Wanted: the last gear of a robot's main gearbox, with its hollow output shaft. 2,000 a year. Datum: the output end face, z into the gearbox, in mm.

- Output joint: 66 bore, 3 deep; eight M8 class 12.9 screws on a 54 circle, 12 into this part; two 6 mm dowels, 10 deep.
- Oil seal lip: 68 diameter, z 12 to 20.
- Tapered bearings: bore 70 at z 24 to 44; bore 50 at z 96 to 116, with a 1 mm shim before it.
- Second seal: 48 diameter, z 120 to 128.
- Pinion: 15 teeth, module 1.5, shift +0.3, z 44 to 72, centre distance 114.75, ratio 9.2.
- Another wheel, 173.4 across, turns on the pinion's axis at z 74 to 86.
- A 35 mm cable tube passes through the middle of half the wheels. In the others a 40 x 7 sealing cap, at z 111 to 118, closes the bore.
- Torque 800 Nm peak, reversing, at 20 rpm, in oil; the output joint also carries 1.7 kNm of tilting.

A ratio of 9.2 on 15 teeth gives 138 teeth. At peak the tooth force is 800 / 0.1035 = 7.7 kN. Over a 24 mm face that is 215 N/mm² of width times module, which calls for case-hardened, ground teeth.

Wheel and shaft are one piece, so no joint between them carries the torque. A forging comes close to this stepped shape, and 2,000 a year pays for the dies. Both faces are recessed 7 mm, which leaves a 10 mm web.

The shaft is 55 mm across beside the neighbouring wheel and clears it by 0.55 mm. The bore is 38 mm for the cable tube.

The 68 mm seal track is smaller than the 70 mm bearing seat, so the bearing passes over it without scraping.

To carry 800 Nm by friction at 0.15, each M8 must clamp 25 kN, which class 12.9 allows. Tilting pulls 4 x 1,700 / (8 x 0.054) = 16 kN at the worst screw, so the joint stays closed.

CAD program (build123d, mm):

```python
"""Main wheel. Its output end face, the brief's zero, lies at z = 62 here; z runs the same way."""

import math
from functools import cache
from build123d import *

K6 = 0.012
SHIM = 1
LEAD_IN = 0.6
COARSE = {3: 0.5, 4: 0.7, 5: 0.8, 6: 1, 8: 1.25, 10: 1.5, 20: 2.5}
TAP_DRILL = {3: 2.5, 4: 3.3, 5: 4.2, 6: 5, 8: 6.8, 10: 8.5, 20: 17.5}
B32914 = (70, 100, 20)
B32010 = (50, 80, 20)
SEAL_68 = (68, 85, 8)
SEAL_48 = (48, 62, 8)
MAIN_WHEEL = (1.5, 138, -0.3)
BACKLASH = 0.03


def tip(gear):
    return gear[0] * (gear[1] + 2 + 2 * gear[2])


def polar(radius, angle, about=(0, 0)):
    return about[0] + radius * math.cos(math.radians(angle)), about[1] + radius * math.sin(math.radians(angle))


def circle(diameter, count, start=0, about=(0, 0)):
    return [polar(diameter / 2, start + 360 * k / count, about) for k in range(count)]


AXIS = (0, 0)
SHAFT_END = 62
INNER_AT = 86
WHEEL_AT = 108
WHEEL_TO = 132
OUTER_AT = 158
STUB_END = 190
SHAFT_BORE = 38
SPIGOT = 66
SHAFT_MOUTH = (40, 17)  # diameter and depth of the counterbore
OUTPUT_CIRCLE, OUTPUT_THREAD, OUTPUT_DOWEL = 54, 14, (6, 20)
OUTPUT_SCREWS = circle(OUTPUT_CIRCLE, 8, 22.5)
OUTPUT_DOWELS = circle(OUTPUT_CIRCLE, 2)


def outline(*points):
    """A polygon; a third number rounds that corner."""
    with BuildSketch() as sketch:
        with BuildLine():
            Polyline([p[:2] for p in points], close=True)
        make_face()
        for p in points:
            if len(p) > 2:
                fillet(sketch.vertices().sort_by_distance((*p[:2], 0))[0], p[2])
    return sketch.face()


def half_section(*points):
    """A profile (radius, z) to revolve about Z."""
    return Plane.XZ * outline(*points)


def stepped(start, *steps, inside=(), edge=LEAD_IN):
    """The profile of a turned piece: (diameter, up to z) from start, outside and inside; outer corners are chamfered. A third number is the length of a cone that leads up to that step."""
    def wall(rows):
        return [p for (d, z, *cone), before in zip(rows, [start] + [row[1] for row in rows]) for p in (Vector(d / 2, before + sum(cone)), Vector(d / 2, z))]

    path, points = wall(steps) + wall(inside or [(0, steps[-1][1])])[::-1], []
    for before, p, after in zip(path[-1:] + path, path, path[1:] + path[:1]):
        a, b = before - p, after - p
        size = min(edge, 0.4 * a.length, 0.4 * b.length)
        points += [p + a.normalized() * size, p + b.normalized() * size] if p.X and size > 0.15 and a.cross(b).Z < 0 else [p]
    return half_section(*[(p.X, p.Y) for p in points])


def half_tooth(gear, radius, backlash=BACKLASH):
    """Half the angle of a 20 degree involute tooth at this radius, in degrees."""
    module, count, shift = gear
    pitch, pressure = module * count / 2, math.radians(20)
    here = math.acos(min(pitch * math.cos(pressure) / radius, 1))
    thickness = module * (math.pi / 2 + 2 * shift * math.tan(pressure)) - backlash
    return math.degrees(thickness / (2 * pitch) + math.tan(pressure) - pressure - math.tan(here) + here)


def tooth_gaps(gear):
    """The ring of metal that the hob takes out of a blank."""
    module, count, _ = gear
    top, root = tip(gear) / 2 + 0.05, tip(gear) / 2 - 2.25 * module
    low = max(root, module * count / 2 * math.cos(math.radians(20)))
    edges = []
    for k in range(count):
        def at(radius, side, tooth=k):
            return polar(radius, 360 * tooth / count + side * half_tooth(gear, radius))

        for side in (-1, 1):
            edges.append(Edge.make_three_point_arc(at(low, side), at(0.6 * low + 0.4 * top, side), at(top, side)))
            if low > root:
                edges.append(Edge.make_line(at(root, side), at(low, side)))
        edges += [Edge.make_line(at(top, -1), at(top, 1)), Edge.make_line(at(root, 1), at(root, -1, k + 1))]
    return Face(Wire.make_circle(top + 1), [Wire(edges)])


def on(plane, level, point=AXIS, turn=0, flip=False):
    """The place at this point and level of a plane; flip points z the other way."""
    return plane.location * Location((*point, level), (0, 0, turn)) * Location((0, 0, 0), (180 * flip, 0, 0))


def prism(plane, sketch, start, end, draft=0, edge=0):
    """An extrusion between two levels that narrows by its draft; edge rounds its far rim."""
    way = plane.z_dir * math.copysign(1, end - start)
    face = sketch.moved(on(plane, start))
    with BuildPart() as part:
        extrude(face if face.normal_at().dot(way) > 0 else -face, abs(end - start), taper=draft)
        if edge:
            fillet(part.faces().sort_by(Axis((0, 0, 0), way))[-1].edges(), edge)
    return part.part


def pocket(plane, sketch, start, end, draft=0, edge=0):
    add(prism(plane, sketch, start, end, draft, edge), mode=Mode.SUBTRACT)


def bore(plane, points, start, *steps, edge=LEAD_IN):
    """Stepped holes: (diameter, down to level) from start, with a lead-in wherever a chamfer mill has room."""
    profile, depth, wider = [(0, 0)], 0, math.inf
    for d, level in steps:
        lead = edge if wider - d >= 12 else 0
        profile += [(d / 2 + lead, depth), (d / 2, depth + lead)] if lead else [(d / 2, depth)]
        depth, wider = abs(level - start), d
        profile.append((d / 2, depth))
    cutter = Solid.revolve(half_section(*profile, (0, depth)), 360, Axis.Z)
    with Locations([on(plane, start, p, flip=steps[-1][1] < start) for p in points]):
        add(cutter, mode=Mode.SUBTRACT)


def holes(plane, points, start, *steps):
    bore(plane, points, start, *steps, edge=0)


def tapped(plane, points, size, start, end):
    """Blind threads; the drill goes on for two and a half pitches."""
    holes(plane, points, start, (size, end), (TAP_DRILL[size], end + math.copysign(2.5 * COARSE[size], end - start)))


def teeth(gear, start, end):
    pocket(Plane.XY, tooth_gaps(gear), start, end)


MAIN_WEB = (48, 91, 7)  # recess in each face: from and to radius, depth


def web_recess(face, way):
    inner, outer, depth = MAIN_WEB
    return half_section((inner - 1.5, face - way * 3.5), (inner + 3, face + way * depth, 4), (outer - 3, face + way * depth, 4), (outer + 1.5, face - way * 3.5))


def output_wheel_blank(*inside):
    """A cone leads the seal's lip onto its track, which is smaller than the bearing's seat."""
    revolve(stepped(SHAFT_END, (SPIGOT + K6, SHAFT_END + 5), (SEAL_68[0], INNER_AT - 1, 3), (B32914[0] + K6, INNER_AT + B32914[2]), (80, WHEEL_AT), (tip(MAIN_WHEEL), WHEEL_TO), (55, OUTER_AT - SHIM),
                    (B32010[0] + K6, OUTER_AT + B32010[2] + 1), (SEAL_48[0], STUB_END), inside=[*inside, (SHAFT_BORE, STUB_END - SHAFT_MOUTH[1]), (SHAFT_MOUTH[0], STUB_END)]))
    revolve(web_recess(WHEEL_AT, 1), mode=Mode.SUBTRACT)
    revolve(web_recess(WHEEL_TO, -1), mode=Mode.SUBTRACT)


@cache
def make_main_wheel():
    with BuildPart() as part:
        output_wheel_blank()
        tapped(Plane.XY, OUTPUT_SCREWS, 8, SHAFT_END, SHAFT_END + OUTPUT_THREAD)
        holes(Plane.XY, OUTPUT_DOWELS, SHAFT_END, (OUTPUT_DOWEL[0], SHAFT_END + OUTPUT_DOWEL[1] / 2 + 1))
        teeth(MAIN_WHEEL, WHEEL_AT, WHEEL_TO)
    return part.part


result = make_main_wheel()
```
